- Front half of the joint where a UAV's tail boom comes apart for carrying.
- Datum: joint face z 0, forward negative.
- Front boom: carbon tube 25 x 23 mm, ending at z -24, bonded on. A 2 mm pin from below clocks it at z -74.
- Tail spigot: diameter 18.94, reaches z -66. It carries a 3 mm cross key on its right side at z -9, and a conical seat on top at z -12 for an M4 thumb screw.
- An electrical receptacle, 18.9 mm across and 12.5 mm long, is bonded in ahead of the spigot, and the pin at z -74 clocks it too. The key must engage before its contacts do.
- Load: tail and rear boom, about 0.3 kg at 10 g in a hard landing, 500 mm behind the joint: 15 N m.
- Undone by hand in the field, in rain and dirt.
- 20 a year.

A close sliding fit that is opened by hand for years wants metal, and the piece is round, so I turn it from 6061-T6 bar. In rain bare aluminium corrodes where it meets the carbon tube, so I have the socket anodised, 10 µm thick, before it is bonded, and all sizes hold after that. The bore is 19 mm, which leaves 0.06 mm round the spigot's diameter. At 80 mm long it houses both spigot and receptacle.

The front 56 mm is 22.9 mm across and is bonded inside the boom. Its wall is just under 2 mm: 15 N m on 620 mm³ gives 24 MPa, so the tube's bore sets this size, not strength.

Behind it a collar of 29 mm, 24 mm long, stops the boom's end. Its 5 mm wall gives the M4 thumb screw enough thread. The screw's cone presses the spigot down in the bore, which takes up the play, and locks it lengthways.

A slot 3.1 mm wide is milled from the joint face through the right side only, so the tail fits just one way. It catches the key before the contacts meet.

CAD program (build123d, mm):

```python
"""Boom socket. z runs aft from the joint face, y down and x to the left. All sizes hold after anodising."""

from build123d import *

FIT = 0.1  # on the diameter of a machined seat
SLIP = 0.02  # on the diameter of a seat that retaining compound holds
BOOM_D = 25
BOOM_BORE = 23
BOOM_KEY = (3, 22)
BOOM_KEY_Z = -9
CLOCK_PIN = (2, 4)
COLLAR_Y = 1050
COLLAR_L = 24
COLLAR_D = 29
SOCKET_D = 19
SOCKET_L = 80
SPIGOT_L = 66
BOOM_LAP = 40
BLOCK_Y = 1598


def turned(profile):
    """A body of revolution about z from its (radius, z) corners."""
    with BuildPart() as body:
        with BuildSketch(Plane.XZ):
            Polygon(*profile, align=None)
        revolve(axis=Axis.Z)
    return body.part


LAP_R = (BOOM_BORE - FIT) / 2
SOCKET_OUTSIDE = [(LAP_R - 0.5, -SOCKET_L), (LAP_R, 0.5 - SOCKET_L), (LAP_R, -COLLAR_L), (COLLAR_D / 2 - 1, -COLLAR_L), (COLLAR_D / 2, 1 - COLLAR_L), (COLLAR_D / 2, -1), (COLLAR_D / 2 - 1, 0)]
SPIGOT_R = SOCKET_D / 2 - 0.03
JOINT_Y = COLLAR_Y + COLLAR_L / 2
BOOM_SCREW = Pos(0, -COLLAR_D / 2, -COLLAR_L / 2) * Rot(90, 0, 0)
CLOCK_PINS = [Pos(0, radius, z) * Rot(-90, 0, 0) for radius, z in ((BOOM_D / 2, 6 - SOCKET_L), (SPIGOT_R - 0.1, 7 - SPIGOT_L), (BOOM_D / 2, BOOM_LAP / 2), (BOOM_D / 2, BLOCK_Y - JOINT_Y - BOOM_LAP / 2))]


def pinned(shape, pins, play):
    with BuildPart() as piece:
        add(shape)
        with Locations(*pins):
            Hole((CLOCK_PIN[0] + play) / 2, CLOCK_PIN[1] + 1.5)
    return piece.part


def key_slot():
    with BuildSketch() as slot:
        SlotCenterToCenter(-2 * BOOM_KEY_Z, BOOM_KEY[0] + FIT)
    return slot.sketch


with BuildPart() as socket:
    add(turned([(SOCKET_D / 2, -SOCKET_L), *SOCKET_OUTSIDE, (SOCKET_D / 2 + 0.5, 0), (SOCKET_D / 2, -0.5)]))
    with Locations(BOOM_SCREW):
        Hole(2, 8)  # M4
    extrude(Rot(0, -90, 0) * key_slot(), amount=COLLAR_D, mode=Mode.SUBTRACT)  # the key enters it before the contacts meet

result = pinned(socket.part, CLOCK_PINS[:1], SLIP)
```
